- Job: a cross wall in a robot's chassis channel that backs the axle of its wheel rockers and lets cables pass.
- The channel is 3.04 mm mild steel, 263.9 mm wide inside. Heights are from the ground: channel floor 49.0 with 4 mm inner bends, walls straight up to 202.6.
- The axle, 19 mm in diameter, lies across the channel directly behind this wall, at height 75. It has M6 threads facing the wall at 100 mm each side of the middle. The channel's walls hold it up; this part holds it fore and aft and stops it turning.
- Force on the axle: two wheels at 50 N m peak on a 75 mm radius, 1.3 kN in all. The wheels stand 240 mm each side of the middle, and push in opposite directions when the robot turns on the spot.
- Motor and encoder cables of both wheels cross at about height 120 and move a few millimetres with the rockers. Battery leads cross at about height 180. Glued rubber trim, 1.5 mm thick, covers the edges of the openings they pass; its lip takes 4 mm of the wall's front face round each.
- Yearly need: 120. Damp air at 2 to 8 °C.

Two jobs compete for this wall: holding the axle, which wants metal, and passing cables, which wants openings. The axle sits low, so the metal stays there and the openings go above it.

I use 3.04 mm S235, laser cut, the same thickness as the channel it is welded into. Bare, it would rust in the damp air, so it is painted, as the channel is. Two 6.6 mm holes at height 75 take M6 screws into the axle. In a turn each screw sees up to 670 × 240/100 = 1.6 kN, well within an M6.

The lower window is 200 × 44 mm with 12 mm corners, centred at height 122, so the wheel cables have room to move with the rockers. The upper slot is 160 × 24 mm at height 180, for the battery leads. A 24 mm web remains between them, and 32 mm of wall at each side of the window.

The bottom corners are cut off by 6 mm to clear the channel's bends. The top stops at 202.65, where its walls begin to curve.

CAD program (OpenSCAD, mm):

```openscad
// Middle bulkhead. Backs the rockers' axle. Drawn lying flat: x runs across the
// channel from its middle, y is the height from the ground, and z = 0 is the face
// against the axle.

$fn = 96;

SHEET = 3.04;
HEAVY = 6.35;
CLEAR_6 = 6.6;  // clearance hole, ISO 273
BASE_Z = 216;
UNDER = BASE_Z - HEAVY;  // underside of the base's deck
TUB_X = 135;
TUB_Z = 46;
BAY_Z = TUB_Z + SHEET;
WHEEL_D = 150;
PIVOT_Z = WHEEL_D / 2;
AXLE_SCREWS = [[-100, PIVOT_Z], [100, PIVOT_Z]];

// cable ways: width, height and corner radius of each, and the height of its middle
MOTOR_WINDOW = [200, 44, 12];
MOTOR_WINDOW_Z = 122;
POWER_SLOT = [160, 24, 10];
POWER_SLOT_Z = 180;

// Circles of one diameter.
module discs(d, spots) {
    for (p = spots)
        translate(p) circle(d = d);
}

// Rectangle with round corners; size is width, height and corner radius.
module window(size) {
    r = size[2];
    offset(r = r)
        square([size[0] - 2 * r, size[1] - 2 * r], center = true);
}

module bulkhead_outline() {
    x = TUB_X - SHEET;
    polygon([
        [-x, BAY_Z + 6],
        [6 - x, BAY_Z],
        [x - 6, BAY_Z],
        [x, BAY_Z + 6],
        [x, UNDER - 7],
        [-x, UNDER - 7]
    ]);
}

linear_extrude(height = SHEET)
    difference() {
        bulkhead_outline();
        translate([0, MOTOR_WINDOW_Z]) window(MOTOR_WINDOW);
        translate([0, POWER_SLOT_Z]) window(POWER_SLOT);
        discs(CLEAR_6, AXLE_SCREWS);
    }
```
